Each drive wheel of a delivery robot turns about a fixed shaft, with the motor inside the wheel. Design that shaft. Datum: the wheel's mid-plane, z outward.

- Suspension arm: z −67 to −47, a round seat for 25 mm. A clamp cap 20 mm wide presses from below; its flat face lies 10.5 mm under the axis.
- Shaft seal for 25 mm: z −39 to −32.
- Bearings with sliding inner rings: 6005 at z −31 to −19, 6004 at z 21 to 33.
- Stator hub: bore 23.96 mm, z 0 to 19, driven by a 6 × 6 × 14 key with 27 N m.
- Two leads, 7 and 4.6 mm, enter from the motor between z −18 and −1 and leave at the inner end.
- Wheel load 650 N at z −1, three times that in shocks.
- Free length: z −74 to 35.
- 1,000 a year.

The leads set the bore: side by side they need nearly 12 mm, so it is 14 mm, blind from the inner end. A slot 17 × 14 mm through the collar lets them in from the motor.

The shaft is turned from both ends in 42CrMo4. A 31 mm collar separates the 25 mm inner bearing seat from the 24 mm stator seat; the outer bearing seat is 20 mm. The shoulders leave 0.2 mm of end float in all, so the bearings are never squeezed.

The worst section is at the arm. There 1,950 N × 46 mm gives 90 N m, and with bore and flat the modulus is about 1,200 mm³, so 75 MPa. The alloy steel leaves a wide margin for the 3.5 mm wall between bore and clamped flat.

The flat holds the motor's torque by shape. Flat, lead slot and key seat all face the same way, so one milling set-up cuts them.

The model, in CadQuery:

```python
"""Axle."""

import cadquery as cq

ROCKER_Y = 125
CAP_W = 20
WHEEL_Y = 182
BEARING_W = 12
BEARING_IN = -31
BEARING_OUT = 21
JOURNAL_R, LID_JOURNAL_R, END_FLOAT = 9.995, 12.495, 0.2  # 20 and 25 g6: the standing inner rings slide on
AXLE_R, AXLE_END, AXLE_STEP, AXLE_FLAT, COLLAR_R, SEAT_R, AXLE_BORE = 12.5, -70, -42, 10.5, 15.5, 12, 14
FIT = 0.05  # off the shaft, where it slides in
OUTLET_Z, OUTLET_L, OUTLET_W, KEY_Z, KEY_L, KEY_W, KEY_DEEP = -9.5, 17, 14, 10, 14, 6, 3.5  # DIN 6885 key


def turned(*points):
    """A solid of revolution about z, from (radius, z) corners."""
    return cq.Workplane("XZ").polyline(points).close().revolve(360, (0, 0, 0), (0, 1, 0))


LID_IN = BEARING_IN + BEARING_W
AXLE_TIP = BEARING_OUT + BEARING_W
CAP_Z = ROCKER_Y - WHEEL_Y
SHOULDER_IN, SHOULDER_OUT = LID_IN + END_FLOAT / 2, BEARING_OUT - END_FLOAT / 2
AXLE_LINE = [(AXLE_R - 1, AXLE_END), (AXLE_R - FIT / 2, AXLE_END + 1), (AXLE_R - FIT / 2, AXLE_STEP), (LID_JOURNAL_R, AXLE_STEP + 0.5), (LID_JOURNAL_R, SHOULDER_IN), (COLLAR_R - 1, SHOULDER_IN),
             (COLLAR_R, SHOULDER_IN + 1), (COLLAR_R, 0), (SEAT_R, 0), (SEAT_R, SHOULDER_OUT - 0.5), (SEAT_R - 0.5, SHOULDER_OUT), (JOURNAL_R, SHOULDER_OUT), (JOURNAL_R, AXLE_TIP - 1),
             (JOURNAL_R - 1, AXLE_TIP)]
BORE_END = -6

axle = turned((AXLE_BORE / 2, AXLE_END), *AXLE_LINE, (0, AXLE_TIP), (0, BORE_END + 0.3 * AXLE_BORE), (AXLE_BORE / 2, BORE_END))
# the cap lies in this flat and takes the motor's torque
axle = axle.cut(cq.Workplane("XY").box(10, 2 * AXLE_R, CAP_W + 0.4).translate((AXLE_FLAT + 5, 0, CAP_Z)))
for floor, z, length, width in ((0, OUTLET_Z, OUTLET_L, OUTLET_W), (SEAT_R - KEY_DEEP, KEY_Z, KEY_L, KEY_W)):
    # outlet for the leads, key seat
    axle = axle.cut(cq.Workplane("YZ", origin=(floor, 0, z)).slot2D(length, width, 90).extrude(COLLAR_R + 1))

result = axle
```
